Needed: the roof of a camera quadcopter, which carries the battery. Datum: aircraft centre, x sideways, y aft.
- Eight 7 mm posts with M3 threads below it, at (±23, -114), (±23, ±45) and (±23, 117).
- Battery pad on top, with M3 screws at (±20, -29) and (±18, 36) that need a thread here. Two 20 mm straps pass down and up again round bars at y = -29 and y = 23 to 35.
- Camera cage below: tabs 10 x 3 mm, 1.2 mm high, at x = ±17.5, y = -94 and -72.
- The camera pivots at y = -101, 19 mm under the plate. Its 22 mm lens reaches 24 mm from the pivot and swings 35 degrees up.
- Antenna mounts on M3 screws at (±16.5, 98.5) and (±16.5, 108); an 8 mm wide plug passes at (0, 100).
- Propeller tips pass at x = ±47.
- Loads: 200 N up at each strap, 159 N down on the pad in a hard landing. 600 a year.

Most of this plate is fixed by what meets it; thickness and openings are free. I take 2.5 mm phenolic laminate, routed in one clamping with the cage seats upward. The seats are blind, 1.35 mm deep for 1.2 mm tabs, so the cage's shoulders bear on the plate and the tabs only locate. Round corner reliefs let square tabs in.

At 35 degrees the lens rises above the plate's underside, so the front edge is notched back to y = -99 in the middle.

Strap windows are 24 mm wide, 12 mm long in front and 17 mm behind, which leaves a gap on both sides of each bar. The pad's screws get 4.2 mm holes for press nuts. The plug's slot is 10 x 5 mm. Vents and slots elsewhere take out weight.

A 200 N strap pull gives an estimated 64 MPa. The laminate bears that briefly but not for long, so straps should not be left at full pull. The 159 N landing load is to be tested.

The part in CadQuery (millimetres):

```python
"""Top plate."""

import math
import cadquery as cq

TOP_T = 2.5
CAGE_T = 3
POST_X, NOSE_POST_Y, MID_POST_Y, TAIL_POST_Y = 23, -114, 45, 117
M3_FIT = 3.1
CLINCH_D = 4.2
CAGE_X = 16
TAB_L = 10
TAB_YS = (-94, -72)
TAB_PLAY = 0.3
RELIEF = 1.1
SEAT_DEPTH = 1.35
TOP_HALF = [(8, -99, 2), (19, -120, 4), (29.5, -118, 5), (27, -102, 12), (27.5, -42, 20), (29, -30, 10), (26.5, -18, 10),
            (26.5, 22, 10), (29, 36, 14), (27.5, 60, 20), (28, 126, 6)]
PAD_SCREWS = [(20, -29), (18, 36)]
STRAP_ROOM, NOTCH_YS, STRAP_WINDOWS = 22, (-23.5, 20.5), [(-29, 12), (29, 17)]  # for 20 mm straps; y and length of the top plate's windows
PEDESTAL_X = 16.5
PEDESTAL_YS = (98.5, 108)
GPS_SLOT_AT, GPS_SLOT = (0, 100), (10, 5, 1.5)  # passes the satellite module's plug


def outline(corners):
    """A closed wire from corners (x, y, radius)."""
    points, bends = [cq.Vector(x, y) for x, y, _ in corners], []
    for k, (_, _, r) in enumerate(corners):
        p = points[k]
        a, b = (points[k - 1] - p).normalized(), (points[(k + 1) % len(points)] - p).normalized()
        half = a.getAngle(b) / 2
        bends.append((p + a * (r / math.tan(half)), p + (a + b).normalized() * (r / math.sin(half) - r), p + b * (r / math.tan(half))))
    wire = cq.Workplane("XY").moveTo(bends[-1][2].x, bends[-1][2].y)
    for start, middle, end in bends:
        wire = wire.lineTo(start.x, start.y).threePointArc((middle.x, middle.y), (end.x, end.y))
    return wire.close()


def both_sides(half):
    return [*half, *[(-x, *rest) for x, *rest in reversed(half)]]


def pairs(*points):
    return [(side * x, y) for x, y in points for side in (1, -1)]


def slot(a, b, width):
    return (
        cq.Workplane("XY")
        .center((a[0] + b[0]) / 2, (a[1] + b[1]) / 2)
        .slot2D(math.dist(a, b) + width, width, math.degrees(math.atan2(b[1] - a[1], b[0] - a[0])))
    )


def window(at, width, length, radius):
    return cq.Workplane("XY").center(*at).rect(width, length).extrude(TOP_T).edges("|Z").fillet(radius)


def mortise():
    """The seat of a cage tab, with a relief for the cutter in each corner."""
    w, length = CAGE_T + TAB_PLAY, TAB_L + TAB_PLAY
    seat = cq.Workplane("XY").rect(w, length).extrude(SEAT_DEPTH)
    for side in (1, -1):
        x, y = side * (w - RELIEF) / 2, (length - RELIEF) / 2
        seat = seat.union(cq.Workplane("XY").pushPoints([(x, -y), (x, y)]).circle(RELIEF).extrude(SEAT_DEPTH))
    return seat


END_POSTS = pairs((POST_X, NOSE_POST_Y), (POST_X, TAIL_POST_Y))
MID_POSTS = pairs((POST_X, -MID_POST_Y), (POST_X, MID_POST_Y))
TABS = pairs(*[(CAGE_X + CAGE_T / 2, y) for y in TAB_YS])
PEDESTAL_SCREWS = pairs(*[(PEDESTAL_X, y) for y in PEDESTAL_YS])

plate = outline(both_sides(TOP_HALF)).extrude(TOP_T)
plate = plate.cut(cq.Workplane("XY").pushPoints([*END_POSTS, *MID_POSTS, *PEDESTAL_SCREWS]).circle(M3_FIT / 2).extrude(TOP_T))
plate = plate.cut(cq.Workplane("XY").pushPoints(pairs(*PAD_SCREWS)).circle(CLINCH_D / 2).extrude(TOP_T))

for s in (1, -1):
    plate = plate.cut(slot((s * 11.5, -90), (s * 4, -83), 3.6).extrude(TOP_T))  # the cross of vents behind the camera
    plate = plate.cut(slot((s * 4, -66), (s * 12, -57), 3.8).extrude(TOP_T))
    plate = plate.cut(outline([(s * 12.4, -80.5, 1.3), (s * 12.4, -68, 1.3), (s * 7, -72, 1.5), (s * 7, -77, 1.5)]).extrude(TOP_T))
    plate = plate.cut(outline([(s * 1.5, -53, 1.2), (s * 9, -38, 1.2), (s * 1.5, -38, 1.2)]).extrude(TOP_T))
    plate = plate.cut(slot((s * 10.5, 50), (0, 60), 3.8).extrude(TOP_T))  # chevron
    plate = plate.cut(slot((s * 14, 65), (s * 14, 87), 4.4).extrude(TOP_T))
plate = plate.cut(slot((0, 72), (0, 84), 4.4).extrude(TOP_T))

for y, length in STRAP_WINDOWS:
    plate = plate.cut(window((0, y), STRAP_ROOM + 2, length, 1.6))
plate = plate.cut(window((0, sum(NOTCH_YS) / 2), STRAP_ROOM, 28, 3))  # under the pad
plate = plate.cut(window(GPS_SLOT_AT, *GPS_SLOT))

for x, y in TABS:
    plate = plate.cut(mortise().translate((x, y, 0)))  # blind seats for the cage

result = plate
```
